Inside the hollow piston of a stud welding head, an air cylinder's rod pushes a changeable pin that drives each stud into the chuck. This part joins rod and pin. Heights count from the chuck's top face. The piston's bore is 10 mm wide up to 55 and 9 mm above that. Rod and pin both end in male M4 threads 8 mm long. The stroke is 80 mm. At its lower end a 4 mm bolt, its underside at 70, slides in from the side to 2.2 mm from the axis and must find the part just below it; the part must stay at least 3 mm clear of the chuck. Drawn back, it must clear a side opening from 12 to 55. The push is 68 N, and the plunge then knocks the part against the bolt. The machine is built twelve times a year.

The bolt and the chuck fix the length. From 70 I take 0.1 of play under the bolt and 4 of clearance over the chuck, which leaves 65.9. Pushed down, the top 14.9 mm still run in the 9 bore and the lower end in the 10 bore, so the part tips by less than 1°. Drawn back, its lower end stands at 84, well above the opening.

The diameter is 8.7, ground, with 0.3 of play. The end face is flat and full width, because the bolt bears only on the rim outside the rod, from 2.2 to 4.35 off the axis.

Free-cutting steel turns and taps well, and blackening is enough in dry air. Both ends are threaded M4, 10 deep, so the 8 mm threads of rod and pin go in whole. A 2 mm cross hole takes a bar to hold the part while a pin is changed. The lower edge has a lead-in so that it re-enters the bore.

The part in CadQuery (millimetres):

```python
"""Pin holder."""

import math
import cadquery as cq

PITCH = {3: 0.5, 4: 0.7, 5: 0.8, 6: 1, 8: 1.25, 10: 1.5, 12: 1.75, 16: 2}

PUSH_STROKE = 80
PISTON_FROM = -101
PISTON_BORE = 9
PUSH_ROD = 4
PUSH_THREAD_L = 8
TOMMY = 2
CLAMP_Z = -36
CLAMP_T = 14
LOCK_Z = CLAMP_Z + CLAMP_T / 2
LOCK_BOLT = 4
LOCK_PLAY = 0.1
PIN_HOLDER_D, PIN_HOLDER_FROM, PIN_HOLDER_TO = PISTON_BORE - 0.3, PISTON_FROM + 4 + PUSH_STROKE, LOCK_Z - LOCK_BOLT / 2 - LOCK_PLAY + PUSH_STROKE


def tapped(body, face, size, length):
    """A blind tapped hole in the middle of an end face, with the tap drill running on."""
    pitch = PITCH[size]
    depth = math.ceil(length + 1.5 * pitch)
    return (
        body.faces(face).workplane(origin=(0, 0, 0)).hole(size, depth)
        .faces(face).workplane(origin=(0, 0, 0))
        .hole(round(size - pitch + 0.01, 1), depth + math.ceil(2 * pitch))
    )


def make_pin_holder():
    """Runs with play in the piston's drilled bore, on the end of the push rod; the lock bolt drops in behind it.
    Drawn here in its drawn-back place, with Z = 0 at 101 above the chuck's top face."""
    low, high = PIN_HOLDER_FROM, PIN_HOLDER_TO
    holder = (
        cq.Workplane("XY", origin=(0, 0, low))
        .circle(PIN_HOLDER_D / 2)
        .extrude(high - low)
        .faces("<Z").edges().chamfer(0.5)
    )
    for face in ("<Z", ">Z"):
        holder = tapped(holder, face, PUSH_ROD, PUSH_THREAD_L)
    tommy_hole = (
        cq.Workplane("XZ", origin=(0, 0, (low + high) / 2))
        .circle(TOMMY / 2)
        .extrude(PIN_HOLDER_D, both=True)
    )
    return holder.cut(tommy_hole)


result = make_pin_holder()
```
